- A light strip on the front plate of an indoor robot needs a cover that spreads its light into one even band.
- Datum: midway between two M4 threads in the plate, 116 mm to each side. Up is positive.
- Strip: 130 x 12 mm, 3 mm thick, centred 2 mm up; nine LEDs at 14 mm pitch, 3 W in all.
- Two screw heads, 10 mm across and 4.5 mm high, stand at 84 mm to each side and 4 mm up. They should be hidden.
- Below lies a panel whose top edge is 15 mm down, out to 56 mm on each side.
- The flat plate reaches 138 mm to each side, and at that edge 24 mm down.
- Free room: 21 mm up, and 26 mm out from the plate.
- No load but knocks; IP22. 100 a year.

At 100 a year a mould for a 256 mm lens doesn't pay, so I print it in opal resin, lying on its front. On its open back the front wall would be a ceiling 252 mm long with nothing under it.

It is a tray 18 mm deep with 2 mm walls. The front wall's inside is 13 mm beyond the LEDs, close to their 14 mm pitch, so that the spots run together. The hollow also swallows the two screw heads.

The outermost LEDs stand 56 mm to each side, but the hollow runs on to 126 mm, and at 84 mm only about 3% of the middle's direct light arrives. A bare lens would fade into dim ends. So once the resin is cured, I mask the middle and have the front and edges painted opaque black from 56 mm outward at both ends. That leaves an even band 112 mm long, whose ends still get about 83% of the middle's direct light.

The lower edge arches: 23 mm down at the ends, 11 mm in the middle. That gives the lens its shape and passes the panel's corners with about 1 mm to spare.

A 13 mm boss at each end takes an M4 screw. Its 9 mm counterbore leaves 5 mm of resin under the head, and sinks the head out of sight. The front's edges have a 1.5 mm chamfer, a little less than the wall.

CAD program (OpenSCAD, mm):

```openscad
/*
Lamp lens.

x runs across, y up and z out from the plate, whose face is z = 0. The brief's datum is at x = 0, y = 176.
Front and edges are painted opaque black from 56 mm outward at both ends.
*/

$fn = 96;
eps = 0.01;

SIDES = [-1, 1];
CLEAR_4 = 4.5;  // clearance hole
LAMP_EDGE = [[128, 153], [112, 153], [60, 162], [0, 165]];
LAMP_TOP = 192;
LAMP_DEPTH = 18;
LAMP_WALL = 2;
LAMP_BOLT = [116, 176];
LAMP_CHAMFER = LAMP_WALL - 0.5;

// The full rectangle, before its lower edge is arched
module lamp_blank() {
    translate([-LAMP_EDGE[0].x, LAMP_EDGE[0].y])
        square([2 * LAMP_EDGE[0].x, LAMP_TOP - LAMP_EDGE[0].y]);
}

// The arch under the lens, with its end slopes carried on below the lower edge
module lamp_arch() {
    foot = 2 * LAMP_EDGE[1] - LAMP_EDGE[2];
    half = [foot, LAMP_EDGE[2], LAMP_EDGE[3]];
    polygon(concat(half, [for (i = [1, 0]) [-half[i].x, half[i].y]]));
}

module lamp_outline() {
    difference() {
        lamp_blank();
        lamp_arch();
    }
}

// The solid lens, chamfered all round its front face
module lamp_body() {
    difference() {
        hull() {
            linear_extrude(LAMP_DEPTH - LAMP_CHAMFER) lamp_blank();
            linear_extrude(LAMP_DEPTH) offset(delta = -LAMP_CHAMFER) lamp_blank();
        }
        translate([0, 0, -eps])
            linear_extrude(LAMP_DEPTH + 2 * eps) lamp_arch();
        // chamfer along the arch
        hull() {
            translate([0, 0, LAMP_DEPTH - LAMP_CHAMFER - eps])
                linear_extrude(eps) offset(delta = -eps) lamp_arch();
            translate([0, 0, LAMP_DEPTH + eps])
                linear_extrude(eps) offset(delta = LAMP_CHAMFER + eps) lamp_arch();
        }
    }
}

module lamp_bolts() {
    for (side = SIDES)
        translate([side * LAMP_BOLT.x, LAMP_BOLT.y, 0]) children();
}

difference() {
    union() {
        difference() {
            lamp_body();
            translate([0, 0, -eps])
                linear_extrude(LAMP_DEPTH - LAMP_WALL + eps)
                    offset(delta = -LAMP_WALL) lamp_outline();
        }
        lamp_bolts() cylinder(r = 6.5, h = LAMP_DEPTH);
    }
    lamp_bolts() {
        translate([0, 0, -eps]) cylinder(d = CLEAR_4, h = LAMP_DEPTH + 2 * eps);
        translate([0, 0, 5]) cylinder(r = 4.5, h = LAMP_DEPTH - 5 + eps);
    }
}
```
